- One sheet of a servo motor's stator, in a stack 36 long.
- Datum: shaft axis.
- Rotor: Ø55.6, eight poles, 0.85 T in the gap, 3,000 rpm, so 200 Hz.
- Winding: twelve coils, one round each tooth, 72 turns of 0.63 mm wire, laid by a needle. Slot liners are 0.25 thick.
- Housing: aluminium, bore 98 H7. It must hold the stack against 6 N m up to 95 °C without other fixings.
- A Ø3 pin points inward from the top, its tip 47 from the axis; the stack slides along it when fitted.
- The sheets are joined by four seams along the outside, which must not stand proud.
- 1,440,000 a year.

At 200 Hz, 0.5 mm M400-50A keeps iron loss moderate, and 1.44 million sheets a year call for a progressive die.

- **Outside Ø98.17:** with +0.06/-0.04 it is 0.095 to 0.23 mm tight in the housing, which grips to about 105 °C.
- **Bore Ø57:** leaves a 0.7 mm gap to the rotor.
- **Teeth 8 mm wide:** they gather at most 0.85 × 14.9/8 = 1.6 T. The yoke behind the slots is 6 mm, ample for half a tooth's flux each way.
- **Slots:** about 145 mm² each. Two coil sides hold 45 mm² of copper, which leaves room for the liner, enamel and needle. The mouth is 3 mm.
- **Pin groove:** 3.2 wide, its floor 0.5 mm clear of the pin's tip.
- **Seam notches:** four, 1.6 mm deep. They and the groove lie behind teeth, where the iron is deepest.

CAD program (CadQuery, mm):

```python
"""Stator lamination. The notch behind the top tooth makes a groove along the whole stack, which runs on the housing's pin."""

import math
import cadquery as cq

FRAME = 110
AXIS_HIGH = FRAME / 2
DOWEL_L = 8
STATOR_SEAT = 98
SHEET = 0.5
STATOR_BORE, SHRINK_FIT = 57, 0.17  # the housing goes on at 180 C
PIN_PLAY = 0.5
PIN_NOTCH_W = 3.2
PIN_TIP = AXIS_HIGH - DOWEL_L
SLOTS, TOOTH_W, SLOT_MOUTH, SLOT_TOP, SLOT_BOTTOM, SLOT_CORNER = 12, 8, 3, 30.2, 43, 0.75
SEAMS, SEAM_NOTCH, SEAM_ANGLE = 4, 3, 30


def punch(corners):
    """A sheet-thick body through corners (x, y, radius)."""
    body = cq.Workplane("XY").polyline([c[:2] for c in corners]).close().extrude(SHEET)
    for x, y, r in corners:
        body = body.edges(cq.selectors.NearestToPointSelector((x, y, SHEET / 2))).fillet(r)
    return body


def flank(depth, inset=0):
    """Half the width of a slot at that distance from the axis."""
    half = math.radians(180 / SLOTS)
    return depth * math.tan(half) - (TOOTH_W / 2 + inset) / math.cos(half)


def slot_corners():
    """One slot along +x, with its mouth running out into the bore."""
    side = [(STATOR_BORE / 2 - 1.5, SLOT_MOUTH / 2, 0.3), (SLOT_TOP, SLOT_MOUTH / 2, 0.3), (SLOT_TOP, flank(SLOT_TOP), 0.4), (SLOT_BOTTOM, flank(SLOT_BOTTOM), SLOT_CORNER)]
    return [(x, -y, r) for x, y, r in side] + side[::-1]


def pin_notch():
    half, floor, out = PIN_NOTCH_W / 2, PIN_TIP - PIN_PLAY, STATOR_SEAT / 2 + 1.3
    return [(x, y, 0.3) for x, y in ((-half, floor), (half, floor), (half, out), (-half, out))]


lamination = (
    cq.Workplane("XY")
    .circle((STATOR_SEAT + SHRINK_FIT) / 2)
    .circle(STATOR_BORE / 2)
    .extrude(SHEET)
)

slot = punch(slot_corners())
for i in range(SLOTS):
    lamination = lamination.cut(slot.rotate((0, 0, 0), (0, 0, 1), (i + 0.5) * 360 / SLOTS))

lamination = (
    lamination
    .polarArray(STATOR_SEAT / 2, SEAM_ANGLE, 360, SEAMS)  # the stack's weld seams lie in these
    .circle(SEAM_NOTCH / 2)
    .cutThruAll()
    .cut(punch(pin_notch()))
)

result = lamination
```
